Design the upper shelf board of a clinic trolley. A 30 kg treatment device with a base of up to 450 x 450 mm stands on it.

Datum: centre of the upper face; x across, y to the rear.

- Rests on a level frame of 19 mm tubes, centred on x = ±248 and y = ±256. The front and rear tubes are level only between x = ±193, the side tubes only between y = ±182; beyond that they bend down into the legs, clear of the rail fittings.
- Held by four 4.8 mm screws from below at (±150, ±256), reaching 13 mm into the board.
- Guard rails pass through at (±257, ±254.5) and (±246.5, 265). Their fittings have shanks up to 7.1 mm in diameter, 7 mm long from above and 10 mm from below. Flanges are 12 mm across above and 14 mm below. The shanks must not meet.
- Each rail leg may be pulled up with 100 N.
- The edge will be covered with bought edging, 1 mm thick and 22 mm wide before trimming.
- Wiped daily with disinfectant.
- 400 a year, with no money for moulds.

With no mould to pay for, the board is routed from MDF sheet bought with white laminate on both faces. Only the edge then needs covering.

Thickness follows from the fittings. Their shanks take up 17 mm, so 18 mm stock leaves 1 mm between them and lets the flanges clamp. It also suits the screws: pilot holes of 3.5 mm diameter and 14.5 mm depth leave 3.5 mm of board above them.

The bare board is 542 x 558 mm, so it overhangs the tubes and has room for the device between the rails. Corners have a 29 mm radius, which the edging can follow without a joint.

Six 7.2 mm holes go right through for the rails. The two at each rear corner keep 7.6 mm of board between them, and at least 9.7 mm remains to the edge. A 100 N pull bears on the ring under the lower flange, 113 mm², at 0.9 MPa, so the MDF is not relied on to hold a thread there.

The part in OpenSCAD (millimetres):

```openscad
// Top shelf.

$fn = 96;

FRAME_DEPTH = 512;  // between the castor legs, front to back
BOARD_T = 18;
BAND_T = 1;
CORNER_R = 30;
SHELF_DEPTH = 560;
TOP_WIDTH = 544;
TOP_SCREW_PITCH = 300;
PILOT_D = 3.5;
PILOT_DEPTH = 14.5;
RAIL_INSET = 15;  // from the shelf's edge
RAIL_STAGGER = 10.5;  // each rail stops short of its neighbour's line
RAIL_HOLE_D = 7.2;  // through the board
SIDE_RAIL_SPAN = SHELF_DEPTH - 2 * (RAIL_INSET + RAIL_STAGGER);
BACK_RAIL_Y = SHELF_DEPTH / 2 - RAIL_INSET;
eps = 0.01;

function back_rail_span(width) = width - 2 * (RAIL_INSET + RAIL_STAGGER);

function collar_points(width) = [
    for (i = [-1, 1], j = [-1, 1]) [i * (width / 2 - RAIL_INSET), j * SIDE_RAIL_SPAN / 2],
    for (i = [-1, 1]) [i * back_rail_span(width) / 2, BACK_RAIL_Y]
];

function screw_points(pitch) = [
    for (i = [-1, 1], j = [-1, 1]) [i * pitch / 2, j * FRAME_DEPTH / 2]
];

module board(width) {
    r = CORNER_R - BAND_T;
    translate([0, 0, -BOARD_T])
        linear_extrude(BOARD_T)
            difference() {
                offset(r = r)
                    square([width - 2 * BAND_T - 2 * r, SHELF_DEPTH - 2 * BAND_T - 2 * r], center = true);
                for (p = collar_points(width))
                    translate(p)
                        circle(d = RAIL_HOLE_D);
            }
}

module pilots(screw_pitch) {
    for (p = screw_points(screw_pitch))
        translate([p[0], p[1], -BOARD_T - eps])
            cylinder(d = PILOT_D, h = PILOT_DEPTH + eps);
}

difference() {
    board(TOP_WIDTH);
    pilots(TOP_SCREW_PITCH);
}
```
